This cross plate closes the rear of an aircraft's parcel bay and carries the parachute's tube behind it. Measure from the centreline, y to port, and from the boom's axis, z up.

Neighbours:
- two side plates, inner faces 160 mm apart, 3 mm thick, each slotted for a 3 mm plate at z −55 to −25 and 5 to 30;
- in front, a deck with its top at z 45, and a foam bumper, y ±23, z −62 to −37, through which the parcel pushes with 171 N at launch;
- behind, the parachute tube, 110 mm across, with four screw bosses at y ±25, z 35 and −70, for 2.9 mm screws. Its ejector kicks with up to 83 N;
- on each side a bundle of leads, passing at y ±64, z 60. The thickest lead is 3.6 mm.

Yearly need: 200.

The loads are small and all the joints lie in one plane, so 3 mm phenolic laminate, routed flat, is enough. It is bonded by two tabs a side, each with 2.8 mm reliefs at its roots.

The middle stays solid, 72 mm wide. The bumper presses there, and the parachute tube's four 3.2 mm holes sit in the same strip, the upper pair above the windows and the lower pair below them. Parcel and ejector therefore load the same stiff panel.

A window 30 × 85 mm with 10 mm corners on each side of it saves weight. The cable bundles get round 22 mm holes, which leave 5 mm of plate to the side plates' inner faces. The outline runs from z −88 to 98, with its corners cut off.

CAD program (build123d, mm):

```python
"""Bay bulkhead. Lies flat: its x and y are the aircraft's y and z, and its thickness runs forward from the rear face."""

import math
from build123d import *

SIDES = {1: "Port", -1: "Starboard"}
PLATE, FRAME_Y = 3, 80  # thickness; inner face of the side plates
OUTER_Y = FRAME_Y + PLATE
RELIEF_D = 2.8
BULKHEADS = {"nose": (-121, [(-25, 15)], [(55, -65), (80, -42), (80, 40), (55, 62)]),
             "main": (-342, [(-55, -25), (5, 30)], [(60, -84), (80, -74), (80, 55)]),
             "wing": (-583, [(54, 78)], [(80, 45), (80, 87)]),
             "bay": (-676, [(-55, -25), (5, 30)], [(50, -88), (80, -74), (80, 77), (45, 98)]),
             "front boom": (-818, [(-20, 30)], [(45, -58), (80, -42), (80, 55), (45, 72)]),
             "rear boom": (-920, [(-5, 28)], [(35, -42), (80, -15), (80, 39), (35, 60)])}
CABLE_HOLES = {"bay": (64, 60, 22), "front boom": (48, 30, 24), "rear boom": (48, 22, 24)}  # y, z, diameter
CHUTE_SCREWS = [(y, z) for y in (-25, 25) for z in (-70, 35)]  # in the bay bulkhead


def outline(points):
    """A face from corners (x, y) or (x, y, radius)."""
    path = []
    for a, p, b in zip([points[-1], *points], points, [*points[1:], points[0]]):
        here = Vector(*p[:2])
        if len(p) == 2:
            path.append([here])
            continue
        u, v = (Vector(*a[:2]) - here).normalized(), (Vector(*b[:2]) - here).normalized()
        half = math.radians(u.get_angle(v)) / 2
        back = p[2] / math.tan(half)
        path.append([here + u * back, here + (u + v).normalized() * (p[2] / math.sin(half) - p[2]), here + v * back])
    edges = []
    for corner, following in zip(path, [*path[1:], path[0]]):
        if len(corner) == 3:
            edges.append(Edge.make_three_point_arc(*corner))
        if (following[0] - corner[-1]).length > 1e-6:
            edges.append(Edge.make_line(corner[-1], following[0]))
    face = Face(Wire(edges))
    return face if face.normal_at().Z > 0 else -face


def oblong(u0, u1, v0, v1, r=0):
    return [(u, v, r) if r else (u, v) for u, v in ((u0, v0), (u1, v0), (u1, v1), (u0, v1))]


def both_halves(half):
    return [*half, *((-p[0], *p[1:]) for p in reversed(half))]


def fuse(*solids):
    add(list(solids))


def cut(*solids):
    add(list(solids), mode=Mode.SUBTRACT)


def discs(spots, d, mode=Mode.SUBTRACT):
    add([Face(Wire.make_circle(d / 2, Plane((*p, 0)))) for p in spots], mode=mode)


def tabs(spans):
    """Tabs into both side plates, on a plate whose own x runs across the aircraft."""
    fuse(*(outline(oblong(-OUTER_Y, OUTER_Y, *span)) for span in spans))
    discs([(s * FRAME_Y, v + way * RELIEF_D / 2) for s in SIDES for span in spans for v, way in zip(span, (-1, 1))], RELIEF_D)


name = "bay"
windows = [(-66, -36, -60, 25, 10), (36, 66, -60, 25, 10)]
holes = [(CHUTE_SCREWS, 3.2)]

_, spans, half = BULKHEADS[name]
with BuildPart() as part:
    with BuildSketch():
        add(outline(both_halves(half)))
        tabs(spans)
        for window in windows:
            cut(outline(oblong(*window)))
        if name in CABLE_HOLES:
            y, z, d = CABLE_HOLES[name]
            discs([(y, z), (-y, z)], d)
        for spots, d in holes:
            discs(spots, d)
    extrude(amount=PLATE)

result = part.part
```
